- Guides the sliding end stop of a robot's base axis, which lets the arm make one whole turn and no more.
- Sits on the flat top of the cast-iron base; heights count from there, lengths from the rail's middle.
- The slide has a foot 31 mm wide, 9.5 mm high and 76 mm long, and a 20 mm wide finger rising from it. It travels 52 mm each way.
- Rubber buffers stand at both ends, their near sides 90 mm from the middle. The slide must still be held when it meets them.
- A swinging stop passes overhead, 40 mm up.
- At worst the stop pushes the finger with 29 kN at 52 mm height, while the buffer holds the foot at 10 mm. The rail takes the tipping.
- Grease, dust, rare impacts. 400 a year.

The push itself goes into the buffer. What the rail must resist is the tipping: 29 kN × 42 mm = 1.2 kN m. Over some 50 mm of the foot's length, that lifts its tail with about 25 kN. A T-slot holds the foot down on both sides.

I mill the slot into C45 flat bar, 60 × 24 mm. The foot's slot is 32 × 10 mm and the neck 21 mm wide, which leaves the slide half a millimetre on each side. Above the foot stand lips 9 mm thick; below it lies a 5 mm floor.

The rail is 180 mm long and fills the space between the buffers, so the slide is held over its full length at both ends. Eight M6 screws in two rows stand outside the slot, with 4 mm of steel between hole and slot. Their heads reach 30 mm and stay under the swinging stop.

CAD program (build123d, mm):

```python
"""Stop rail."""

import math
from typing import NamedTuple
from build123d import *

PITCH = {3: 0.5, 4: 0.7, 5: 0.8, 6: 1, 8: 1.25, 10: 1.5, 12: 1.75, 16: 2, 20: 2.5, 24: 3}
TAP_DRILL = {3: 2.5, 4: 3.3, 5: 4.2, 6: 5, 8: 6.8, 10: 8.5, 12: 10.2, 16: 14, 24: 21}
CLEAR = {3: 3.4, 4: 4.5, 5: 5.5, 6: 6.6, 8: 9, 10: 11, 12: 13.5, 16: 17.5, 20: 22}
WAYS = {"+X": (1, 0, 0), "-X": (-1, 0, 0), "+Y": (0, 1, 0), "-Y": (0, -1, 0), "+Z": (0, 0, 1), "-Z": (0, 0, -1)}
STANDING = (Align.CENTER, Align.CENTER, Align.MIN)


def on(way, x=0, y=0, z=0):
    """The plane through a point that faces this way."""
    return Plane((x, y, z), x_dir=(0, 1, 0) if "X" in way else (1, 0, 0), z_dir=WAYS[way])


def grid(us, vs):
    return tuple((u, v) for u in us for v in vs)


def outline(corners):
    """A face through corners (u, v); a third number rounds that corner."""
    points, spans = [Vector(*c[:2]) for c in corners], []
    for k, corner in enumerate(corners):
        p = points[k]
        if len(corner) < 3 or not corner[2]:
            spans.append((p, None, p))
            continue
        back, ahead = (points[k - 1] - p).normalized(), (points[(k + 1) % len(points)] - p).normalized()
        half = math.acos(back.dot(ahead)) / 2
        reach, depth = corner[2] / math.tan(half), corner[2] / math.sin(half) - corner[2]
        spans.append((p + back * reach, p + (back + ahead).normalized() * depth, p + ahead * reach))
    edges = []
    for (start, crown, end), following in zip(spans, spans[1:] + spans[:1]):
        if crown:
            edges.append(Edge.make_three_point_arc(start, crown, end))
        if (following[0] - end).length > 1e-6:
            edges.append(Edge.make_line(end, following[0]))
    face = Face(Wire(edges))
    return face if face.normal_at().Z > 0 else -face


class Holes(NamedTuple):
    """Holes drilled into the plane: "plain", "tap" (d and depth are the thread's) or "ream"."""
    plane: Plane
    spots: tuple
    d: float
    depth: float
    kind: str = "plain"
    through: bool = False

    @property
    def drill(self):
        return TAP_DRILL[self.d] if self.kind == "tap" else self.d

    @property
    def drilled(self):
        return self.depth + (3 * PITCH[self.d] if self.kind == "tap" else 1 if self.through else 0)

    def cutters(self):
        r, pilot = self.d / 2, self.drill / 2
        step = [(r, -self.depth), (pilot, -self.depth)] if self.kind == "tap" else []
        tip = [(r, -self.depth - 1), (0, -self.depth - 1)] if self.through else [*step, (pilot, -self.drilled), (0, -self.drilled - 0.6 * pilot)]
        return copies_at([(0, 0.5), (r, 0.5), *tip], self.plane, self.spots)

    def heads(self, above=0):
        """Where the screws' heads bear, this far above the plane."""
        return [Location(self.plane) * Pos(u, v, above) for u, v in self.spots]

    def threads(self):
        ends = zip(self.heads(), self.heads(-self.depth))
        return [{"male": False, "d": self.d, "pitch": PITCH[self.d], "from": list(a.position), "to": list(b.position)} for a, b in ends]


def cleared(plane, spots, screw, depth):
    return Holes(plane, spots, CLEAR[screw], depth, through=True)


def copies_at(profile, plane, spots):
    tool = Solid.revolve(Plane.XZ * outline(profile), 360, Axis.Z)
    return [tool.moved(Location(plane) * Pos(u, v)) for u, v in spots]


def machine(work):
    """Cuts seats and holes into the part that is being built."""
    for feature in work.values() if isinstance(work, dict) else work:
        add(feature.cutters(), mode=Mode.SUBTRACT, clean=False)


STOP_TRAVEL = 52
SLIDE_LENGTH = 76
RAIL_SCREWS = grid((-23.5, 23.5), (-75, -25, 25, 75))
RAIL_WIDE, RAIL_LENGTH, RAIL_HIGH, RAIL_FLOOR = 60, 2 * STOP_TRAVEL + SLIDE_LENGTH, 24, 5
T_SLOT = (32, 10)
T_NECK = 21
RAIL_WORK = {"screws": cleared(on("+Z", z=RAIL_HIGH), RAIL_SCREWS, 6, RAIL_HIGH)}

with BuildPart() as rail:
    Box(RAIL_WIDE, RAIL_LENGTH, RAIL_HIGH, align=STANDING)
    with Locations((0, 0, RAIL_FLOOR)):
        for wide, high in (T_SLOT, (T_NECK, RAIL_HIGH)):
            Box(wide, RAIL_LENGTH, high, align=STANDING, mode=Mode.SUBTRACT)
    machine(RAIL_WORK)

result = rail.part
```
